- Grips the foot of a porcelain bushing on a transformer cover; four sit round each bushing.
- Datum: bushing axis and cover top.
- Foot: radius 51 with scatter from firing, top face at 21, outer edge rounded by 2. The porcelain's body begins to rise at a radius of 40.5.
- An M10 stud stands at a radius of 61.5, with a weld collar 3 mm high at its base.
- A flat steel ring presses from above at a height of 30, from a radius of 53.5 outward.
- Force: up to 2 kN each. The claw must not tip off the foot.
- Outdoors, -25 to 40 °C.
- 4800 a year.

At 4800 a year a small die pays, so the claw is cast in aluminium A380 and only its stud hole is machined.

A toe 22 wide and 9 thick reaches in to a radius of 43 and rests on the flat of the foot. Its load acts about 6.8 mm in from the root: 2000 x 6.8 over a modulus of 290 mm3 gives 47 MPa. A radius of 1.5 eases the inner corner. Towards the side of the foot there are 2 mm of play for the firing scatter.

The pull on the toe lies inside the stud, so the claw wants to tip. A skirt 18 mm long round the stud stops that; it ends 12 above the cover, clear of the weld collar.

All walls have at least 2.5 degrees of draft, and the die parts at the flat top. The hole is cored with draft, then drilled parallel to 10.5, since a tapered hole would guide the stud at one end only.

CAD program (CadQuery, mm):

```python
"""Claw. The ring presses its toe onto the porcelain's foot, with a bending stress of 47 MPa at the toe's root; its drilled skirt slides on the stud, which keeps it from tipping."""

from math import radians, tan
import cadquery as cq

HV_STUD_CIRCLE = 123
HV_FOOT_R = 51
HV_FOOT_TOP = 21
RING_Z = 30
CLAW_D, CLAW_SKIRT_D, CLAW_UNDER = 26, 20, 12  # DIN 42538 pressure piece
CLAW_TOE, CLAW_TOE_W, CLAW_PLAY, CLAW_DRAFT, CLAW_ROOT_R, CLAW_CORE, CLAW_HOLE = 43, 22, 2, 2.5, 1.5, 8.5, 10.5


def claw_casting():
    stud, height, throat, slope = HV_STUD_CIRCLE / 2, RING_Z - CLAW_UNDER, HV_FOOT_R + CLAW_PLAY, tan(radians(CLAW_DRAFT))
    base = cq.Vector(stud, 0, CLAW_UNDER)
    skirt = cq.Workplane(obj=cq.Solid.makeCone(CLAW_SKIRT_D / 2, CLAW_D / 2, height, base))

    length, depth = stud - CLAW_TOE + 3, RING_Z - HV_FOOT_TOP
    inset = depth * slope
    toe_top = cq.Sketch().rect(length, CLAW_TOE_W).vertices().fillet(3)
    toe_bottom = cq.Sketch().rect(length - 2 * inset, CLAW_TOE_W - 2 * inset).vertices().fillet(3 - inset)
    toe = (
        cq.Workplane("XY", origin=(CLAW_TOE + length / 2, 0, RING_Z))
        .placeSketch(toe_top, toe_bottom.moved(cq.Location(cq.Vector(0, 0, -depth))))
        .loft()
    )

    foot = (
        cq.Workplane("XZ")
        .polyline([(0, 0), (throat + HV_FOOT_TOP * slope, 0), (throat, HV_FOOT_TOP), (0, HV_FOOT_TOP)])
        .close()
        .extrude(CLAW_D, both=True)
        .edges("|Y")
        .edges(">(1,0,1)")
        .fillet(CLAW_ROOT_R)
    )
    core = cq.Workplane(obj=cq.Solid.makeCone(CLAW_CORE / 2 + height * slope, CLAW_CORE / 2, height, base))
    return skirt.union(toe).cut(foot).cut(core)


result = (
    claw_casting()
    .faces(">Z")
    .workplane(origin=(HV_STUD_CIRCLE / 2, 0, RING_Z))
    .hole(CLAW_HOLE)
)
```
